A supply cable ends here, and 52 A goes on into a vacuum chamber. Zero is the outer face of the thin sealing-alloy cap that the stud is brazed through.

Inwards: the cap is 0.8 mm thick with a 4.5 mm hole. Directly behind it a rod begins, with a 4.5 mm socket 12 mm deep. The socket has a 1 mm vent centred 11 mm from the rod's end, which must stay open. The stud is brazed into that socket too.

Outwards: an M6 lug for 10 mm² cable, with its nut tightened to 2.5 Nm. There is 24 mm of room. Someone may tug the cable sideways with 150 N at the tip.

The joint is part of the vacuum wall and is baked at 350 °C. 900 a year.

The stud shares a braze with a Kovar cap, so I make it of Kovar as well and turn it in one piece: tail, shoulder and thread.

The tail is 4.46 mm, which leaves 0.04 mm on the diameter for filler. It is 11 mm long, so 10.2 mm sits in the rod and its end stops just short of the vent.

A shoulder 9.3 mm across and 1.5 mm thick seats the lug, so the nut clamps lug against shoulder and does not pull on the cap.

The M6 part stands 13 mm above the shoulder. At its foot a 4.7 mm neck lets the thread run out, with a 0.4 mm root radius to ease the bending: 150 × 12.6 / 10.2 = 185 MPa. The tail, if it took the whole moment, would see 150 × 14.5 / 8.7 = 250 MPa, still under the 280 MPa or so at which the alloy yields after brazing.

CAD program (CadQuery, mm):

```python
"""Terminal stud."""

import cadquery as cq

LEAD_IN = 0.3
JOINT_PLAY = 0.04
SHOULDER_D, SHOULDER_L = 9.3, 1.5
TERMINAL_THREAD = 6
TERMINAL_L = 13
TERMINAL_CHAMFER = 0.7
NECK_D, NECK_L, NECK_R = 4.7, 2, 0.4
NECK_RAMP = (TERMINAL_THREAD - NECK_D) / 2
SOCKET_D = 4.5
TAIL_D, TAIL_L = SOCKET_D - JOINT_PLAY, 11

result = (
    cq.Workplane("XZ")
    .moveTo(0, -TAIL_L)
    # tail
    .lineTo(TAIL_D / 2 - LEAD_IN, -TAIL_L)
    .lineTo(TAIL_D / 2, -TAIL_L + LEAD_IN)
    .lineTo(TAIL_D / 2, 0)
    # shoulder
    .lineTo(SHOULDER_D / 2, 0)
    .lineTo(SHOULDER_D / 2, SHOULDER_L)
    .lineTo(NECK_D / 2 + NECK_R, SHOULDER_L)
    # neck
    .tangentArcPoint((-NECK_R, NECK_R), relative=True)
    .lineTo(NECK_D / 2, SHOULDER_L + NECK_L - NECK_RAMP)
    .lineTo(TERMINAL_THREAD / 2, SHOULDER_L + NECK_L)
    # terminal
    .lineTo(TERMINAL_THREAD / 2, SHOULDER_L + TERMINAL_L - TERMINAL_CHAMFER)
    .lineTo(TERMINAL_THREAD / 2 - TERMINAL_CHAMFER, SHOULDER_L + TERMINAL_L)
    .lineTo(0, SHOULDER_L + TERMINAL_L)
    .close()
    .revolve(360, (0, 0, 0), (0, 1, 0))
)
```
